Keeps a drone's slide-in battery from backing out of its tray, and lets go under a thumb. Lengths are measured forward from the pack's rear face, heights from its underside.

- Pack: 1.28 kg, 68 mm wide, pushed rearward by a foam pad. Its full weight, 12.6 N, hangs on the latch when the aircraft is carried tail down.
- The tray's underside is 1.5 mm below the pack. The tray ends 10 mm ahead of the pack's rear face.
- Two M3 studs point 5 mm down from the tray, at 57 and 70 mm.
- A shell lies 6 mm below the tray, open from 32 mm rearward.
- A pack pushed in 3 mm short must still be held.
- No tools and no loose pieces; 60 a year.

One springy leaf under the tray does the whole job, so there is no pivot or separate spring to lose. It is printed in PA12 on its side, which keeps the bending within the layers.

The leaf is 3 mm thick and 50 wide at the studs, narrowing to 20 at the tip. To free the pack, the taller barb must drop 5.5 mm, about 56 mm from the root. That strains the root by 1.5 × 3 × 5.5 / 56² = 0.8%, which nylon repeats without trouble, and takes less than 20 N.

The first barb stands 3 mm up behind the seated pack. The second is 2.5 mm taller and 4 mm further back, and catches a pack that isn't quite home. Behind it a ramp slopes down to the tip: an entering pack rides over it, and a thumb presses it. Around each stud a shallow recess leaves 2.5 mm of nylon, so a standard nut gets its full thread on the short stud.

CAD program (OpenSCAD, mm):

```openscad
// Battery latch. A leaf under the tray; its two barbs stand behind the battery, and a thumb presses the ramp down.
//
// x runs rearward and z up; the battery's rear face is at x = 154, its underside at z = 129.

$fn = 96;
eps = 0.01;

CLEAR_3 = 3.4;  // clearance hole
BATTERY_END = 154;
BATTERY_Z = 129;
TRAY_T = 1;
LINER = [144, 66, 0.5];
TRAY_Z = BATTERY_Z - LINER[2] - TRAY_T;
LATCH_L = 52;
LATCH_ROOT = 24;
LATCH_W = 50;
LATCH_T = 3;
LATCH_TAB = 17;
LATCH_BARBS = [3, 5.5];  // the taller barb, this far behind the first, catches a battery that is not quite home
LATCH_STEP = 4;
LATCH_TIP_W = 20;
LATCH_TIP_R = 1.5;
LATCH_X = BATTERY_END - LATCH_L - LATCH_ROOT;
LATCH_STUDS = [6, 19];  // the studs count from its front
LATCH_SEAT = [9.5, 2.5];  // the nuts' recess, and what it leaves

barb = BATTERY_END;
catch = BATTERY_END + LATCH_STEP;
tip = BATTERY_END + LATCH_TAB;
low = TRAY_Z - LATCH_T;
first = BATTERY_Z + LATCH_BARBS[0];
second = BATTERY_Z + LATCH_BARBS[1];


module discs(d, z, h) {
    for (x = LATCH_STUDS)
        translate([LATCH_X + x, 0, z])
            cylinder(d = d, h = h);
}

module profile() {
    polygon([
        [LATCH_X, low], [tip, low], [tip, TRAY_Z],
        [catch + 1.5, second], [catch, second], [catch, first],
        [barb, first], [barb, TRAY_Z], [LATCH_X, TRAY_Z]
    ]);
}

module outline() {
    root_end = LATCH_X + 2 * LATCH_ROOT;
    round_x = tip - LATCH_TIP_R;

    polygon([
        [LATCH_X, -LATCH_W / 2], [root_end, -LATCH_W / 2],
        [barb - 2, -LATCH_TIP_W / 2], [round_x, -LATCH_TIP_W / 2],
        [round_x, LATCH_TIP_W / 2], [barb - 2, LATCH_TIP_W / 2],
        [root_end, LATCH_W / 2], [LATCH_X, LATCH_W / 2]
    ]);
    // rounded corners at the tip
    hull()
        for (side = [-1, 1])
            translate([round_x, side * (LATCH_TIP_W / 2 - LATCH_TIP_R)])
                circle(LATCH_TIP_R);
}

module latch() {
    difference() {
        intersection() {
            rotate([90, 0, 0])
                linear_extrude(LATCH_W + 2 * eps, center = true)
                    profile();
            translate([0, 0, low - eps])
                linear_extrude(second - low + 2 * eps)
                    outline();
        }
        discs(CLEAR_3, low - eps, LATCH_T + 2 * eps);
        discs(LATCH_SEAT[0], low - eps, LATCH_T - LATCH_SEAT[1] + eps);
    }
}

latch();
```
